Floor of a robot cart's frame. x is measured from the centre line, y forward from the frame's rear face.

- Lies on two side rails 30 mm wide (centres x ±190, y 30 to 354) and two cross members (centres y 108 and 196). All are slotted for M6.
- End rails and posts leave y 30 to 410 free. Drive plates stand against the frame's sides, x ±205, from y 262 forward. Corner guards stand against them up to y 48, and reach up to 13 mm below the deck.
- Carries a 12 kg battery on a tray, fixed through the deck at x ±117 over both cross members.
- Two brake levers, 10 wide and 4 thick, stand up through it. Their inner faces are at x ±51.4. They pivot at y 382, 27 mm below the deck, and swing 35° aft. Each drive moves 7 mm outward for removal.
- The drives' motors, 52 mm in diameter, lie under it on the same pivot line, from x ±81 outward. Their tops are 1 mm below the deck.
- Eight motor leads pass at x −25, y 330, in a grommet for a 32 mm hole.
- Spray from below. Ten a year.

The cross members carry the battery, so there the deck only has to clamp between tray and rails. 1.9 mm 5052 does that, laser-cut, folded and powder coated against spray. Ahead of them it spans 350 mm between the side rails and sags about 0.3 mm under its own weight, so at rest it clears the motors. A hand leaning on it presses it onto their cans, which don't turn.

It runs from y 31 to 409, 1 mm clear of the end rails. Skirts 18 mm deep hang over both side rails with 0.5 mm of play and centre it. They run from y 50, just past the corner guards, to y 260, just before the drive plates.

Each lever slot is 15 × 39 mm. At 35° the lever's rear edge is about 26 mm behind its pivot at the deck's top, and the slot reaches 31. Sideways there is 2 mm inside and 9 mm outside, which covers the 7 mm of removal.

Between the cross members the tray bridges by itself, so a 230 × 58 mm window saves 70 g. Four M6 holes fix the deck to the side rails. Four more let the battery's screws clamp it to the cross members.

The part in CadQuery (millimetres):

```python
"""Bottom deck."""

import cadquery as cq

SHEET = 1.9
PLATE = 6.35
BEND_R = 2
CLEAR = {3: 3.4, 4: 4.5, 5: 5.5, 6: 6.6, 8: 9}
PROFILE = 30
HALF = PROFILE / 2
WIDTH = 410
LENGTH = 440
SIDE = WIDTH / 2
POST_X = SIDE - HALF
CROSS_Y = (108, 196)  # members under the battery
GROMMET_HOLE = 32
SKIRT_Y, SKIRT_H, SKIRT_GAP, SKIRT_R = (50, 260), 18, 0.5, 5
LOW_DECK_Y, LOW_DECK_FLAT = (PROFILE + 1, LENGTH - PROFILE - 1), SIDE + SKIRT_GAP - BEND_R
LOW_DECK_SCREWS = [(s * POST_X, y) for s in (-1, 1) for y in (180, 335)]
LOW_DECK_GROMMET = (-25, 330)
LOW_DECK_WINDOW = ((-115, 115), (CROSS_Y[0] + HALF, CROSS_Y[1] - HALF))  # under the battery's tray
WINDOW_R = 10
GEARBOX_L = 58
MOTOR_L = 92
BRAKE_L = 33
LEVER_T = 4
MOTOR_END = -GEARBOX_L - MOTOR_L
BRAKE_END = MOTOR_END - BRAKE_L
LEVER_AT = BRAKE_END + 3
AXLE_Y = 382
MOTOR_MOUNT_DEPTH = 20
GEARBOX_AT = PLATE + MOTOR_MOUNT_DEPTH
LEVER_X = SIDE + GEARBOX_AT + LEVER_AT  # the lever's inner face
LEVER_SLOT_X, LEVER_SLOT_Y = (LEVER_X - 2, LEVER_X + LEVER_T + 9), (AXLE_Y - 31, AXLE_Y + 8)  # room to swing, and to draw the drive off its pins
STRAP_SCREW_X = 117
STRAP_SCREWS = [(s * STRAP_SCREW_X, y) for y in CROSS_Y for s in (-1, 1)]


def window(across, along, radius):
    """An opening between two values of x and two of y."""
    return (
        cq.Workplane("XY", origin=(sum(across) / 2, sum(along) / 2, 0))
        .box(abs(across[1] - across[0]), abs(along[1] - along[0]), 2 * SHEET)
        .edges("|Z")
        .fillet(radius)
    )


def bent_block(half_width, top, radius):
    """A block as long as the skirts, with its top edges rounded to a bend."""
    return (
        cq.Workplane("XY", origin=(0, SKIRT_Y[0], -SKIRT_H))
        .box(2 * half_width, SKIRT_Y[1] - SKIRT_Y[0], SKIRT_H + top, centered=(True, False, False))
        .edges("|Y and >Z")
        .fillet(radius)
    )


def bottom_deck_openings():
    """The window under the battery, and a slot for each brake release lever."""
    return [window(*LOW_DECK_WINDOW, WINDOW_R), *(window([s * x for x in LEVER_SLOT_X], LEVER_SLOT_Y, 3) for s in (-1, 1))]


wall = SIDE + SKIRT_GAP
skirts = bent_block(wall + SHEET, SHEET, BEND_R + SHEET).cut(bent_block(wall, 0, BEND_R))

deck = (
    cq.Workplane("XY", origin=(0, LOW_DECK_Y[0], 0))
    .box(2 * LOW_DECK_FLAT, LOW_DECK_Y[1] - LOW_DECK_Y[0], SHEET, centered=(True, False, False))
    .union(skirts)
    .edges("|X and <Z")
    .fillet(SKIRT_R)
)
deck = (
    deck.copyWorkplane(cq.Workplane("XY", origin=(0, 0, SHEET)))
    .pushPoints(LOW_DECK_SCREWS + STRAP_SCREWS)
    .hole(CLEAR[6])
    .pushPoints([LOW_DECK_GROMMET])
    .hole(GROMMET_HOLE)
)
for opening in bottom_deck_openings():
    deck = deck.cut(opening)

result = deck
```
